Under each drawer bank of a Georgian-style walnut desk goes a four-sided base on bracket feet. This board makes its front, and the same board its rear. That is four in a desk, or 400 a year.

The bank is 234 wide, and the base stands 14 out from it on both flanks and in front. The bank's underside is 134 above the floor. The side boards are 20 thick, with 45-degree mitres at the corners. Blocks glued inside each corner tie the boards together and take the screws up into the case.

If someone leans on the desk above one corner, that corner sees about 550 N. The front board is in full view and should look light, with feet at its ends and a shaped opening between them.

The length follows from the bank: 234 plus 14 at each end is 262 on the outer face. The board is walnut, 20 thick to meet the side boards at the mitre, with the grain along it.

The feet are 62 wide. Even if one board took the whole 550 N, the mitred foot has about 1,040 mm² of section, so it sees 0.5 MPa. That leaves an opening 138 wide. Its edges rise straight to 84 and curve in bracket shapes to 104, then dip to a cusp either side of a pointed notch in the middle.

A router cuts the scallop, so the notch's point and the corners above the feet are rounded to 3 mm. The rounding brings the notch down to about 122.5, which leaves 11.5 of wood above it. That is the thinnest place, but it lies midway between the feet, away from the corner loads. The mitres are plain saw cuts and rely on the blocks behind them.

The part in OpenSCAD (millimetres):

```openscad
// Front plinth, drawn lying on its outer face (z = 0); Y is the height above the floor.

$fn = 96;

TOP_W = 770;
OVERHANG = 15;
T = 16;
FLOOR = 150;
KNEE_W = 272;
CASE_W = TOP_W - 2 * OVERHANG;
BANK_W = (CASE_W - KNEE_W) / 2;
BASE_H = FLOOR - T;
PLINTH_T = 20;
PLINTH_OUT = 14;
PLINTH_FRONT_L = BANK_W + 2 * PLINTH_OUT;
FOOT_W = 62;
FOOT_H = 84;
SCALLOP_H = 104;
SCALLOP_R = 3;
BRACKET = [[9, 85], [17, 89], [20, 99], [27, SCALLOP_H]]; // from the foot's inner edge
CUSP = [[40, SCALLOP_H], [34, 102], [28, 98], [19, 93], [11, 96], [0, 129]]; // from the board's middle

ARC_STEPS = 24;
eps = 0.01;

// Centre of the circle through three points
function arc_centre(a, b, c) =
    let (
        p = b - a,
        q = c - a,
        d = 2 * (p.x * q.y - p.y * q.x)
    )
    a + [q.y * (p * p) - p.y * (q * q), p.x * (q * q) - q.x * (p * p)] / d;

// Points of the shallow arc from a through b to c, without a itself
function arc(a, b, c) =
    let (
        m = arc_centre(a, b, c),
        r = norm(a - m),
        start = atan2(a.y - m.y, a.x - m.x),
        end = atan2(c.y - m.y, c.x - m.x),
        sweep = (end - start + 540) % 360 - 180
    )
    [for (i = [1 : ARC_STEPS])
        let (t = start + sweep * i / ARC_STEPS)
        m + r * [cos(t), sin(t)]];

// The opening with all its corners sharp
module scallop_outline(length) {
    foot = length / 2 - FOOT_W;
    bracket = [for (p = BRACKET) [foot - p.x, p.y]];
    half = [
        [foot, -10],
        [foot, FOOT_H],
        each arc([foot, FOOT_H], bracket[0], bracket[1]),
        each arc(bracket[1], bracket[2], bracket[3]),
        CUSP[0],
        each arc(CUSP[0], CUSP[1], CUSP[2]),
        each arc(CUSP[2], CUSP[3], CUSP[4]),
        CUSP[5]
    ];
    polygon(concat(
        half,
        [for (i = [len(half) - 2 : -1 : 0]) [-half[i].x, half[i].y]]
    ));
}

// The opening between the two bracket feet of a plinth board.
module scallop(length) {
    // rounded for the cutter
    offset(r = SCALLOP_R) offset(delta = -SCALLOP_R)
        scallop_outline(length);

    // the corners between the feet and the peak stay sharp
    intersection() {
        scallop_outline(length);
        translate([-length / 2, FOOT_H + SCALLOP_R])
            square([length, SCALLOP_H + 1 - FOOT_H - SCALLOP_R]);
    }
}

module board(length) {
    difference() {
        translate([0, BASE_H, 0])
            rotate([90, 0, 0])
                linear_extrude(height = BASE_H)
                    polygon([
                        [-length / 2, 0],
                        [length / 2, 0],
                        [length / 2 - PLINTH_T, PLINTH_T],
                        [-length / 2 + PLINTH_T, PLINTH_T]
                    ]);

        translate([0, 0, -eps])
            linear_extrude(height = PLINTH_T + 2 * eps)
                scallop(length);
    }
}

board(PLINTH_FRONT_L);
```
